This is the sliding container of a six-dial cryptex: it holds a rolled note and comes right out when all the dials are set. Heights run from its seat on the pull cap, which has a central M4 thread and two holes, 5.2 mm on the lock side and 4.2 mm opposite, each 12.5 mm off axis. It slides in a 31 mm bore, free for 94 mm, with a 3.4 mm slot up to 87 mm. Outside the slot stand six rings with inward lips, flat on top from radius 18.45 mm, each with a 5 mm gate out to radius 20.5 mm. The lip tops lie at 16.1 mm and every 12.42 mm above, with 8.8 mm free over each; the rings float up by 0.75 mm. A 4 mm entry notch, 2.4 to 11.7 mm up, reaches radius 20.2 mm. Any one lip may have to stop a 150 N pull within 1.5 mm. Contents are 70 by 23 mm, taken out by finger. We need 50,000 a year.

Lugs, tube and floor in one piece call for a zinc die casting. It is parted through the lugs, so the outside can be a true 30.7 mm cylinder, with 0.15 mm of play a side. The core's taper makes the room 28 mm across at the mouth and 26.2 mm at the floor.

A 3 mm wide spine runs in the slot and stops the tube turning. Six lugs rise from it to radius 19.8 mm. They start 1.1 mm above the lips: more than the rings' float, so the rings turn freely, yet inside the 1.5 mm allowed. The leading lug narrows to 0.8 mm to find the gates. It keeps 3.2 mm of full width, which bends at 150 × 2/(3 × 3.2²/6) ≈ 59 MPa, against a yield of about 220. A longer lug near the seat runs in the entry notch.

A scalloped window, about 60 mm long and 23 mm wide, lets a finger reach the note. Pegs of 5 and 4 mm key the cap one way.

CAD program (FreeCAD, mm):

```python
"""Storage tube."""

from math import radians, sqrt, tan
import FreeCAD as App
import Part
from FreeCAD import Vector


def lean(depth, angle):
    return depth * tan(radians(angle))


DRAFT_IN = 1.8
DRAFT_CORE = 0.6
PLAY, PLATING = 0.15, 0.012  # a side: between running faces; copper and brass
DIALS = 6
DIAL_PITCH = 12.5
DIAL_GAP = 0.1
DIAL_H = DIAL_PITCH - DIAL_GAP
FLANGE_T = 2.8
LIP_T = 2.4
BAND_H = 12.4
FLOOR = 1.5
DISC_H = 18.3
BORE_R = 15.5
STORE_R, STORE_L, ROOM_R, PAD = BORE_R - PLAY, 87, 14, 3.4
LUG_W, LUG_L, LUG_R, LUG_GAP, SPINE_R, GUIDE_L = 3, 4.5, 19.8, 1.1, 17, 8
LUG_PITCH = DIAL_H + 2 * PLATING
NOSE_L, NOSE_W, PILOT_L = 3.5, 0.8, 1
SCALLOPS, SCALLOP_R, SCALLOP_PITCH, WINDOW_Z = 4, 11.5, 12.5, 44
PEGS = (5, 4)
PEG_AT = 12.5
PEG_L = 4
CAP_HOLE = 4.5
RECESS_DEPTH = 2
COLLAR_Z = DISC_H + BAND_H
STACK_Z = COLLAR_Z + FLANGE_T
STORE_Z = DISC_H + FLOOR
STORAGE_TUBE = STORE_R, ROOM_R, STORE_L


def polygon(points):
    """A flat face with the given corners."""
    return Part.Face(Part.makePolygon(points + points[:1]))


def pegs(z, height, extra=0):
    """The two tapered pegs of a tube, from the level z up or down; extra widens them into holes or bosses."""
    length = abs(height)
    cones = []
    for x, diameter in zip((PEG_AT, -PEG_AT), PEGS):
        r = (diameter + extra) / 2
        cones.append(Part.makeCone(r, r - lean(length, DRAFT_IN), length, Vector(x, 0, z), Vector(0, 0, height)))
    return cones


def screw_hole(z, height):
    """The cored hole for a cap screw, which widens from the level z up or down."""
    r, length = CAP_HOLE / 2, abs(height)
    return Part.makeCone(r, r + lean(length, DRAFT_IN), length, Vector(0, 0, z), Vector(0, 0, height))


def tube(radius, mouth_r, length):
    """A cast tube on a floor at z = 0, with the pegs that key its cap."""
    floor_r = mouth_r - lean(length - FLOOR, DRAFT_CORE)
    profile = [
        (0, 0),
        (radius, 0),
        (radius, length - 0.4),
        (radius - 0.4, length),
        (mouth_r + 0.3, length),
        (mouth_r - lean(0.3, DRAFT_CORE), length - 0.3),
        (floor_r + lean(0.8, DRAFT_CORE), FLOOR + 0.8),
        (floor_r - 0.8, FLOOR),
        (0, FLOOR),
    ]
    body = polygon([Vector(x, 0, z) for x, z in profile]).revolve(Vector(0, 0, 0), Vector(0, 0, 1), 360)
    return body.multiFuse(pegs(0, -PEG_L)).cut(screw_hole(0, FLOOR))


face, root, nose = STACK_Z - STORE_Z, STORE_R - 0.7, STORE_L - PILOT_L
guide = face - RECESS_DEPTH - GUIDE_L
lugs = [face + LIP_T + LUG_GAP + LUG_PITCH * k for k in range(DIALS)]

# a spine that runs in the slot, with a long lug that guides and six that lock; the leading one is pointed
side = [(root, guide), (LUG_R, guide), (LUG_R, guide + GUIDE_L - 1), (LUG_R - 1, guide + GUIDE_L), (SPINE_R, guide + GUIDE_L)]
for z in lugs[:-1]:
    side += [(SPINE_R, z), (LUG_R, z), (LUG_R, z + LUG_L - 1), (LUG_R - 1, z + LUG_L), (SPINE_R, z + LUG_L)]
side += [(SPINE_R, lugs[-1]), (LUG_R, lugs[-1]), (LUG_R, nose - NOSE_L), (SPINE_R, nose), (root, nose)]

point = polygon([
    Vector(0, LUG_W / 2, nose - NOSE_L),
    Vector(0, LUG_W / 2, nose),
    Vector(0, NOSE_W / 2, nose),
]).extrude(Vector(LUG_R, 0, 0))
row = polygon([Vector(x, -LUG_W / 2, z) for x, z in side]).extrude(Vector(0, LUG_W, 0))
across = [e for e in row.Edges if e.BoundBox.YLength > LUG_W / 2 and e.CenterOfMass.x > root + 0.1]
row = row.makeFillet(0.3, across)
row = row.cut(point).cut(point.mirror(Vector(0, 0, 0), Vector(0, 1, 0)))

# flat pad for the die's gate
pad = Part.makeBox(1, PAD, PAD, Vector(-STORE_R, -PAD / 2, 0))


def scallops(y, grow):
    """The outline of a row of merged circles with rounded cusps, at the depth y and widened by grow."""
    r, fillet = SCALLOP_R + grow, 1.5 - grow
    reach, half = r + fillet, SCALLOP_PITCH / 2
    fillet_x = sqrt(reach ** 2 - half ** 2)
    x, dz = fillet_x * r / reach, half * fillet / reach
    points = []
    for k in range(SCALLOPS - 1):
        cusp = (k - (SCALLOPS - 2) / 2) * SCALLOP_PITCH
        points += [(x, cusp - dz), (fillet_x - fillet, cusp), (x, cusp + dz), (r, cusp + half)]
    points[-1] = (0, (SCALLOPS - 1) * half + r)
    points += [(-px, -pz) for px, pz in points]  # the other side, half a turn round
    points = [Vector(px, y, WINDOW_Z + pz) for px, pz in points + points[:1]]
    return Part.Wire([Part.Arc(*points[i:i + 3]).toShape() for i in range(0, len(points) - 1, 2)])


window = Part.makeLoft([
    scallops(-SCALLOP_R / 2, 0),
    scallops(-SCALLOP_R * 3 / 2, lean(SCALLOP_R, DRAFT_IN)),
], True, True)

result = tube(*STORAGE_TUBE).fuse(row).fuse(pad).cut(window).removeSplitter()
Part.show(result)
```
